This part holds a cabinet's filter fan in the wall. Datum: cutout centre, wall's outer face; depth runs inward.

- Wall: 1 to 3 mm sheet; 125 mm square cutout, 126 mm above 2 mm. Fits from outside without tools.
- Fan: 119 mm square, inlet at depth 26; four 3.5 mm thread-forming screws on a 104.8 mm square, tips at depth 16.3.
- Mat: 119 x 119 x 8 mm, from the front, backed at depth 13.
- Foam seal: 126.4 mm square inside, 3.2 wide, 3.5 high, seated at depth -1.6.
- Cover: back at depth -3.1; hinge axis at depth -2.7, 70.6 below centre, jaws 61.7 either side. Barbs 43.5 above centre reach 68.65 sideways; hooks 30 either side, 60.3 up, depth 4.7.
- Load: 40 N outward at one upper corner.
- Block a 12 mm finger; drain water forward. IP54, V-0, 50 °C.
- Moulds may have side slides, no lifters.
- 60,000 a year.

One ABS V0 injection moulding combines the fixing, filter pocket and fan mount, which spares separate clips at 60,000 a year.

Four corner wings, about 19 mm wide and 1.5 mm thick, bend 2 mm through the cutout. Their tips step at depths 2, 2.6 and 3.6, so the seal stays squeezed on thin and thick sheet. A wing buckles at about 70 N, against 40 N. Two side slides form the slots beneath, and the pocket's walls stay closed.

A collar at depth 13 seals the mat. Inside it, rings and spokes 1.6 mm wide leave slots of about 6 mm, too narrow for the finger. Four 7 mm bosses have blind 2.8 mm pilot holes, ending 1.7 mm beyond the screw tips.

The 2.2 mm hinge bars and two pairs of spring fingers lie outside the seal. Inside, the beads for the cover's hooks are only 0.25 mm high, so they strip off the core without lifters. Two shallow channels in the flange lead water out forward.

The model, in CadQuery:

```python
"""Housing."""

import math
import cadquery as cq

DRAFT = 0.5
FACE = 145
PLATE_Y = -3.1
NOTCH_W = 4
LOUVRE_BACK = 6.5
TAB_X = 30
TAB_NOSE_Y = 4.7
TAB_NOSE_W = 2
BEAD_H = 0.25  # what the hooks click over; it must strip off a core without lifters, so catches in the flange share the hold
MAT_T = 8
MAT_SQUEEZE = 1.5
CATCH_Z = 43.5  # catches, behind the pry notches in the cover's edge
POST_X = 66.8
POST_T = 1.2
BARB_ANGLE = 40
FINGER_L = 12
FINGER_T = (1.8, 1.2)
FINGER_GAP = 1
HINGE_X, HINGE_Y, HINGE_Z, BAR_D, HINGE_PLAY = 61.7, -2.7, -70.6, 2.2, 0.1  # hinge bars under the flange
JAW_W = 5.6
LIP_W = 1.2
BRACKET_W = 2.6
SIDE_PLAY = 0.3
DRAIN_X, DRAIN_Y, DRAIN_W, DRAIN_DEPTH = 22, -3.5, 28, 1  # two channels, partly in the flange and partly in the cover
BODY, DEPTH = 124, 26  # for the 125 x 125 cutout
WALL, BACK, ROOT_R = 1.6, 1.7, 0.5
FLANGE, FLANGE_Y, FLANGE_CHAMFER, RIM = 141.2, -1.6, 4, 1
WING_X, WING_TOP, WING_T, SLIT = 42, 64.5, 1.5, 1  # corner clips
WING_STEPS, STEP_H = (2, 2.6, 3.6), 0.5  # for painted sheet to 1.5, 2 and 3; over 2 the cutout is 126 x 126
SLOT_END_Y = 22.8
SEAT_Z, SEAT_T, SEAT_DRAFT = 59.3, 1, 1.5  # floors of the clip recesses, which grip the mat
VENT, VENT_R, VENT_DRAFT, COLLAR_T = 112, 37.5, 4, 1.9
GRID_RINGS, GRID_PITCH, GRID_W, GRID_DEPTH = 7, 7.2, 1.6, 7
BOSS_D, BOSS_Y, PILOT_D, PILOT_Y = 7, 13.4, 2.8, 14.6
LOCATOR_Z, LOCATOR_W, LOCATOR_H = 28, 6, 1.3
MARK, MARK_Y, MARK_Z, MARK_DEPTH = 6, 16.5, 26.5, 0.2  # shallow squares on the side walls
GASKET_IN = 126.4
GASKET_W = 3.2
GASKET_R = 4
FAN = 119
FAN_PITCH = 104.8
SLOPE = math.tan(math.radians(DRAFT))
MOUTH = BODY - 2 * WALL
COLLAR_Y = LOUVRE_BACK + MAT_T - MAT_SQUEEZE
GRID_Y = COLLAR_Y + GRID_DEPTH
RIM_IN = GASKET_IN / 2 + GASKET_W + 0.2
FLANGE_FOOT = -RIM_IN - RIM
BORE = BAR_D / 2 + HINGE_PLAY
BAR_L = JAW_W + 2 * (LIP_W + SIDE_PLAY)
CEILING = MOUTH / 2 - (TAB_NOSE_Y - PLATE_Y) * SLOPE


def inward(y):
    """The plane at depth y that looks into the cabinet."""
    return cq.Workplane(cq.Plane((0, y, 0), (-1, 0, 0), (0, 1, 0)))


def outward(y):
    """The plane at depth y that looks out of the cabinet."""
    return cq.Workplane("XZ", origin=(0, y, 0))


def rounded(plane, size, radius):
    """A square with round corners on the plane."""
    return plane.placeSketch(cq.Sketch().rect(size, size).vertices().fillet(radius))


def half_body(y):
    return BODY / 2 - (y - FLANGE_Y) * SLOPE


def seat(y):
    """The height of the mat's seat at depth y."""
    return SEAT_Z - (y - PLATE_Y) * math.tan(math.radians(SEAT_DRAFT))


def drains():
    """Water that runs down the mat leaves between flange and cover, and through the cover's bottom skirt; only the channels cut this part."""
    low, places = -FACE / 2 - 2, [(-DRAIN_X, 0), (DRAIN_X, 0)]
    channels = (
        cq.Workplane(origin=(0, DRAIN_Y, low))
        .pushPoints(places)
        .box(DRAIN_W, DRAIN_DEPTH, -SEAT_Z - low, centered=(True, False, False))
    )
    outlets = (
        cq.Workplane(origin=(0, PLATE_Y, low))
        .pushPoints(places)
        .box(DRAIN_W, -PLATE_Y, HINGE_Z - low, centered=(True, False, False))
    )
    return channels.union(outlets)


def wing_clip():
    """The upper right corner clip: its ramp, the slot under and before its wing, and the slit that frees the wing's inner edge."""
    crest, above, end = WING_STEPS[-1] + 0.5, WING_TOP + 0.5, BODY / 2 + 0.5
    root = WING_TOP + (half_body(DEPTH) - WING_TOP) * (SLOT_END_Y - crest) / (DEPTH - crest)
    ramp = (
        cq.Workplane("YZ", origin=(WING_X, 0, 0))
        .polyline([(0, MOUTH / 2), (DEPTH, MOUTH / 2), (DEPTH, half_body(DEPTH)), (crest, WING_TOP), (0, WING_TOP)])
        .close()
        .extrude(end - WING_X)
    )
    # The stepped tip: one riser bears on the back of the sheet, and the tread before it on the cutout's edge
    stairs = [(y, WING_TOP - (len(WING_STEPS) - k - up) * STEP_H) for k, y in enumerate(WING_STEPS) for up in (0, 1)]

    def outline(x):
        flare = (x - WING_X) * SLOPE
        floor = [(y, seat(y) + SEAT_T + (end - x) * SLOPE) for y in (FLANGE_Y, SLOT_END_Y)]
        under = [(y, z - WING_T + flare - 0.1) for y, z in ((SLOT_END_Y, root), (crest, WING_TOP), (WING_STEPS[0], WING_TOP - 0.1))]
        return [*floor, *under, *stairs[1:-1], (WING_STEPS[-1], above), (FLANGE_Y, above)]

    slot = (
        cq.Workplane("YZ", origin=(WING_X, 0, 0))
        .polyline(outline(WING_X))
        .close()
        .workplane(offset=end - WING_X)
        .polyline(outline(end))
        .close()
        .loft(ruled=True)
    )
    slit = (
        cq.Workplane(origin=(0, 0, above))
        .polyline([(WING_X, 0), (WING_X + SLIT, 0), (WING_X + SLIT + DEPTH * SLOPE, DEPTH), (WING_X - DEPTH * SLOPE, DEPTH)])
        .close()
        .extrude(root - WING_T - above)
    )
    return ramp, slot, slit


def four_corners(shape):
    return shape.mirror("YZ", union=True).mirror("XY", union=True)


def hinge_bar():
    """The right hinge bar between two brackets, outside the gasket."""
    length = BAR_L + 2 * BRACKET_W
    return (
        cq.Workplane(origin=(0, PLATE_Y, HINGE_Z))
        .box(length, HINGE_Y + BORE - PLATE_Y, FLANGE_FOOT - HINGE_Z, centered=(True, False, False))
        .cut(cq.Workplane(origin=(0, HINGE_Y, HINGE_Z)).box(BAR_L, 4 * BAR_D, 4 * BAR_D))
        .union(cq.Workplane("YZ", origin=(-length / 2, HINGE_Y, HINGE_Z)).circle(BAR_D / 2).extrude(length))
        .translate((HINGE_X, 0, 0))
    )


def catch_fingers():
    """The right catch: two spring fingers, tip to tip in the flange's edge, and the window that they stand in, outside the gasket."""
    inner, nose, tip = FLANGE / 2 - FINGER_T[0], POST_X + POST_T + 0.05, FINGER_GAP / 2
    window = (
        cq.Workplane(origin=(RIM_IN, PLATE_Y, CATCH_Z))
        .box(2 * (inner - RIM_IN) + FINGER_T[0], -PLATE_Y, 2 * FINGER_L, centered=(False, False, True))
        .edges("|Y")
        .fillet(0.8)
    )
    finger = (
        outward(-0.1)
        .polyline([(inner, tip), (inner + FINGER_T[1], tip), (FLANGE / 2, FINGER_L), (FLANGE / 2, FINGER_L + 3), (RIM_IN, FINGER_L + 3),
                   (RIM_IN, FINGER_L), (inner, FINGER_L)])
        .close()
        .extrude(-0.1 - PLATE_Y)
        .edges(cq.selectors.NearestToPointSelector((inner, (PLATE_Y - 0.1) / 2, FINGER_L)))
        .fillet(0.8)
    )
    barb = (
        cq.Workplane(origin=(0, 0, tip))
        .polyline([(inner, PLATE_Y), (inner, FLANGE_Y + (inner - nose) / math.tan(math.radians(BARB_ANGLE))), (nose, FLANGE_Y), (nose, FLANGE_Y - 0.25)])
        .close()
        .extrude(NOTCH_W / 2)
    )
    return window, finger.union(barb).mirror("XY", union=True).translate((0, 0, CATCH_Z))


def grid():
    """Rings parallel to the vent, on eight spokes, that back the mat; slots of about 6 keep fingers from the blades."""
    ribs = outward(GRID_Y).rect(BODY, GRID_W).extrude(GRID_DEPTH, taper=1)
    ribs = ribs.union(outward(GRID_Y).rect(GRID_W, BODY).extrude(GRID_DEPTH, taper=1))
    for k in range(1, GRID_RINGS + 1):
        size, radius = VENT - 2 * k * GRID_PITCH, max(VENT_R - k * GRID_PITCH, 1)
        ring = rounded(outward(GRID_Y), size + 2 * GRID_W, radius + GRID_W).extrude(GRID_DEPTH, taper=1)
        ribs = ribs.union(ring.cut(rounded(outward(GRID_Y), size, radius).extrude(GRID_DEPTH, taper=-1)))
    diagonals = (
        outward(GRID_Y)
        .polarArray(size / 2 + 2 * GRID_W + BODY / 4, 45, 360, 4)
        .rect(BODY / 2, GRID_W)
        .extrude(GRID_DEPTH, taper=1)
    )
    return ribs.union(diagonals).intersect(
        rounded(inward(COLLAR_Y), VENT + COLLAR_T, VENT_R + COLLAR_T / 2).extrude(GRID_DEPTH)
    )


def pocket_outline(y):
    width = MOUTH - 2 * (y - PLATE_Y) * SLOPE
    return (
        cq.Sketch()
        .rect(width, 2 * seat(y))
        .rect(width - MOUTH + 2 * (WING_X - WALL), width)
        .clean()
        .vertices()
        .fillet(ROOT_R)
    )


(ramp, slot, slit), (window, fingers) = wing_clip(), catch_fingers()
ribs, bar, drain, floor = grid(), hinge_bar(), drains(), DEPTH - BACK
pocket = (
    inward(PLATE_Y)
    .placeSketch(pocket_outline(PLATE_Y), pocket_outline(floor).moved(cq.Location((0, 0, floor - PLATE_Y))))
    .loft(ruled=True)
)

housing = (
    inward(FLANGE_Y)
    .rect(FLANGE, BODY)
    .extrude(DEPTH - FLANGE_Y, taper=DRAFT)
    .union(four_corners(ramp))
    .intersect(inward(FLANGE_Y).rect(BODY, FLANGE).extrude(DEPTH - FLANGE_Y, taper=DRAFT))
    .cut(four_corners(slot))
    .cut(four_corners(slit))
)
flange = (
    cq.Workplane(origin=(0, PLATE_Y, FLANGE_FOOT))
    .box(FLANGE, FLANGE_Y - PLATE_Y, FLANGE / 2 - FLANGE_FOOT, centered=(True, False, False))
    .edges("|Y and >Z")
    .chamfer(FLANGE_CHAMFER)
)
# rim that limits the gasket's squeeze
rim = (
    rounded(inward(FLANGE_Y), 2 * (RIM_IN + RIM), GASKET_R + 0.2 + RIM)
    .extrude(-FLANGE_Y)
    .cut(rounded(inward(FLANGE_Y), 2 * RIM_IN, GASKET_R + 0.2).extrude(-FLANGE_Y))
)
for low, high in ((CATCH_Z - FINGER_L - 3, WING_TOP + 1), (-WING_TOP - 1, -SEAT_Z)):
    rim = rim.cut(cq.Workplane(origin=(0, FLANGE_Y, low)).box(FACE, -FLANGE_Y, high - low, centered=(True, False, False)))
housing = housing.union(flange).union(rim).cut(pocket)

# collar that the mat seals on
housing = housing.union(rounded(outward(floor), VENT + 2 * COLLAR_T, VENT_R + COLLAR_T).extrude(floor - COLLAR_Y, taper=1))
for way, depth, draft in ((outward, GRID_DEPTH, VENT_DRAFT), (inward, DEPTH - GRID_Y, 1)):  # the vent's lip sheds drops toward the drains
    housing = housing.cut(rounded(way(GRID_Y), VENT, VENT_R).extrude(depth, taper=-draft))
housing = housing.union(ribs)

# screw bosses
bosses = outward(floor).rarray(FAN_PITCH, FAN_PITCH, 2, 2).circle(BOSS_D / 2).extrude(floor - BOSS_Y, taper=1)
housing = housing.union(bosses).edges().filter(lambda e: abs(e.Center().y - floor) < 0.01).fillet(ROOT_R - 0.1)

# pilot holes on the fan's 104.8 square, with chamfered mouths
pilot_r, lead = PILOT_D / 2, 0.4
pilot = (
    cq.Workplane(origin=(FAN_PITCH / 2, 0, FAN_PITCH / 2))
    .polyline([(0, PILOT_Y), (pilot_r - (DEPTH - PILOT_Y) * SLOPE, PILOT_Y), (pilot_r - lead * SLOPE, DEPTH - lead),
               (pilot_r + lead, DEPTH), (0, DEPTH)])
    .close()
    .revolve(360, (0, 0), (0, 1))
)
housing = housing.cut(four_corners(pilot))

housing = housing.cut(window.mirror("YZ", union=True)).cut(drain)
for shape in (fingers, bar):
    housing = housing.union(shape.mirror("YZ", union=True))

# beads for the tabs' hooks
bead = (
    cq.Workplane("YZ", origin=(TAB_X - 1.5 * TAB_NOSE_W, TAB_NOSE_Y - 0.7, CEILING - BEAD_H + 0.8))
    .circle(0.8)
    .extrude(3 * TAB_NOSE_W)
)
housing = housing.union(bead.mirror("YZ", union=True))

# tabs that locate the fan
inner, outer = FAN / 2 + 0.2, half_body(DEPTH)
locators = (
    inward(DEPTH)
    .rarray(inner + outer, 2 * LOCATOR_Z, 2, 2)
    .rect(outer - inner, LOCATOR_W)
    .extrude(LOCATOR_H, taper=DRAFT)
)
marks = outward(MARK_Y).rarray(2 * half_body(MARK_Y), 2 * MARK_Z, 2, 2).box(2 * MARK_DEPTH, MARK, MARK)

result = housing.union(locators).cut(marks)
```
